- Insulates one stator tooth, carries its coil, and holds the two pins where the wire ends.
- Tooth: 4.4 mm wide, 25 mm long along the motor. Twelve teeth, 30° apart.
- Radii from the motor axis: back of the tooth's shoe 18.6 mm, flat of the yoke 25 mm. The bobbin slides on from outside before the yoke is fitted.
- Winding: 76 turns of 0.355 mm wire, wound before fitting.
- Pins: 0.8 mm square, pressed in 3 mm deep, parallel to the motor axis, 25.1 mm from it along the tooth and 3.3 mm either side of the tooth's middle. Their feet lie 1.7 mm behind the stack.
- A circuit board rests 5.7 mm behind the stack and is soldered on the pins.
- All is potted later, within 27.8 mm radius at the rear.
- Winding at 130 °C. 240,000 a year.

Soldering beside the plastic and a winding at 130 °C call for PPS with 40 % glass, and the number for injection moulding. The mould halves form the two faces and the window, and slides form the winding room and the pin holes.

The window is 4.6 x 25.5 mm, which leaves 0.1 mm a side on the tooth. Height is 6.25 mm, 0.15 mm less than the room under the yoke. The slot widens outward, so the cheeks do too: 9.6 mm wide at the shoe and 12.5 mm at the yoke, with about 0.4 mm to the next bobbin at both. Tube and cheeks are 0.8 mm thick, to leave the room to copper.

At the rear, two posts 2.4 mm wide reach out over the end of the yoke, because the pins stand at a larger radius than the coil. Their holes are 0.78 mm square, a light press on the pins. A tab between the posts ends 1 mm behind them and sets the height of the board.

The part in build123d (millimetres):

```python
"""Bobbin. Z runs out along the tooth from the back of its shoe, 18.6 mm from the motor axis, and Y rearward from the middle of the stack."""

from functools import cache
from build123d import *

SHEET_T = 0.5
SHEETS = 50
STACK_L = SHEETS * SHEET_T
TOOTH_W = 4.4
SHOE_AT = 18.6
YOKE_AT = 25
BOBBIN_WALL, BOBBIN_CROWN = 0.8, 0.1
BOBBIN_PLAY = (0.2, 0.5, 0.15)  # across the tooth, along the stack, under the yoke
BOBBIN_H = YOKE_AT - SHOE_AT - BOBBIN_PLAY[2]
BOBBIN_IN_W, BOBBIN_OUT_W, OVERHANG = 9.6, 12.5, 4.2
PIN = 0.8
PIN_X = 3.3
PIN_AT = 25.1
PIN_DEPTH = 3
POST = 2.4
POTTING_L = 4.7
STAND_OFF = 1
LOW = (Align.CENTER, Align.CENTER, Align.MIN)
BOBBIN_WINDOW = (TOOTH_W + BOBBIN_PLAY[0], STACK_L + BOBBIN_PLAY[1])
BOBBIN_TUBE = (BOBBIN_WINDOW[0] + 2 * BOBBIN_WALL, BOBBIN_WINDOW[1] + 2 * BOBBIN_WALL)
POST_TOP = STACK_L / 2 + POTTING_L
PIN_Z = PIN_AT - SHOE_AT


@cache
def bobbin_body():
    """Tube, cheeks, pin posts and the board's stand-off, before the holes."""
    inner, outer, under = BOBBIN_IN_W / 2, BOBBIN_OUT_W / 2, BOBBIN_H - BOBBIN_WALL
    with BuildPart() as bobbin:
        with BuildSketch(Plane.XZ):
            Polygon((-inner, 0), (inner, 0), (inner, BOBBIN_WALL), (0, BOBBIN_WALL + BOBBIN_CROWN), (-inner, BOBBIN_WALL), align=None)
            Polygon((-outer, under), (0, under - BOBBIN_CROWN), (outer, under), (outer, BOBBIN_H), (-outer, BOBBIN_H), align=None)
        extrude(amount=STACK_L / 2 + OVERHANG, both=True)
        with BuildSketch():
            RectangleRounded(*BOBBIN_TUBE, BOBBIN_WALL)
        extrude(amount=BOBBIN_H)
        with Locations((-PIN_X, POST_TOP, under), (PIN_X, POST_TOP, under)):
            Box(POST, POTTING_L - 0.3, PIN_Z + POST / 2 - under, align=(Align.CENTER, Align.MAX, Align.MIN))
        with Locations((0, POST_TOP + STAND_OFF, under)):
            Box(2, POTTING_L, BOBBIN_WALL, align=(Align.CENTER, Align.MAX, Align.MIN))
    return bobbin.part


with BuildPart() as bobbin:
    add(bobbin_body())
    Box(*BOBBIN_WINDOW, BOBBIN_H, align=LOW, mode=Mode.SUBTRACT)
    with Locations((-PIN_X, POST_TOP, PIN_Z), (PIN_X, POST_TOP, PIN_Z)):
        Box(PIN - 0.02, PIN_DEPTH, PIN - 0.02, align=(Align.CENTER, Align.MAX, Align.CENTER), mode=Mode.SUBTRACT)

result = bobbin.part
```
